- Trim weight for a small underwater vehicle. The user adds or removes plates to set buoyancy, in steps of 20 to 30 g as weighed in water, up to at least 200 g.
- The stack stands on a round bulkhead inside a 100 mm bore, and should lie low. Positions are (across, up) from the bore's axis, in mm.
- Two M4 studs at (±35, -25) leave 19 mm for the stack. They are of glass-filled nylon, so that they don't join the plates to the aluminium bulkhead.
- It must clear an anode 24 mm across at (0, 0) and two plug sleeves 24 mm across at (±26, -8).
- A 17 mm socket spanner, about 24 mm across, must reach a plug at (0, -37) with the stack in place.
- Flooded with sea or fresh water; an insulating spacer lies between stack and bulkhead.
- 900 a year.

Small weight steps in a short stack call for a dense sheet that stands sea water. Brass C260, 2 mm thick, does both, and nine plates take 18 of the 19 mm.

The outline is what the neighbours leave of a 98 mm disc. A straight top edge 13 mm below the axis clears the anode by 1 mm and keeps all the weight low. Notches of 12.5 mm radius pass the plug sleeves, and one of 13.5 mm radius passes the spanner. That last notch breaks through the rim, so a 20 mm wide cut trims the thin horns beside the gap. A bridge 10.5 mm high still joins the two halves.

About 1,650 mm² remain. At 2 mm that is 28 g in air and 25 g in water, so nine give some 220 g. Laser cutting makes the shape in one step with no tool. Corners are rounded to 1 mm, and the holes are 4.5 mm for the M4 studs.

The model, in build123d:

```python
"""Ballast plate."""

from build123d import *

CLEAR = {2: 2.2, 2.5: 2.7, 3: 3.4, 4: 4.5}  # clearance holes
WET_SOCKETS = ((-26, -8), (26, -8))  # across, up from the bore's axis, as are the places below
VACUUM_PORT = (0, -37)
BALLAST_HOLES = ((-35, -25), (35, -25))
BALLAST_R = 49
BALLAST_CHORD = -13
BALLAST_T = 2
BALLAST_NOTCH, VACUUM_NOTCH = 12.5, 13.5  # pass the plugs' sleeves, and a 17 mm socket spanner

with BuildPart() as plate:
    with BuildSketch() as shape:
        Circle(BALLAST_R)
        with Locations((0, BALLAST_CHORD + BALLAST_R)):
            Rectangle(2 * BALLAST_R, 2 * BALLAST_R, mode=Mode.SUBTRACT)
        with Locations(*WET_SOCKETS):
            Circle(BALLAST_NOTCH, mode=Mode.SUBTRACT)
        with Locations(VACUUM_PORT):
            Circle(VACUUM_NOTCH, mode=Mode.SUBTRACT)
        with Locations((0, -BALLAST_R)):
            Rectangle(20, 16, mode=Mode.SUBTRACT)
        fillet(shape.vertices(), 1)
        with Locations(*BALLAST_HOLES):
            Circle(CLEAR[4] / 2, mode=Mode.SUBTRACT)
    extrude(amount=BALLAST_T)

result = plate.part
```
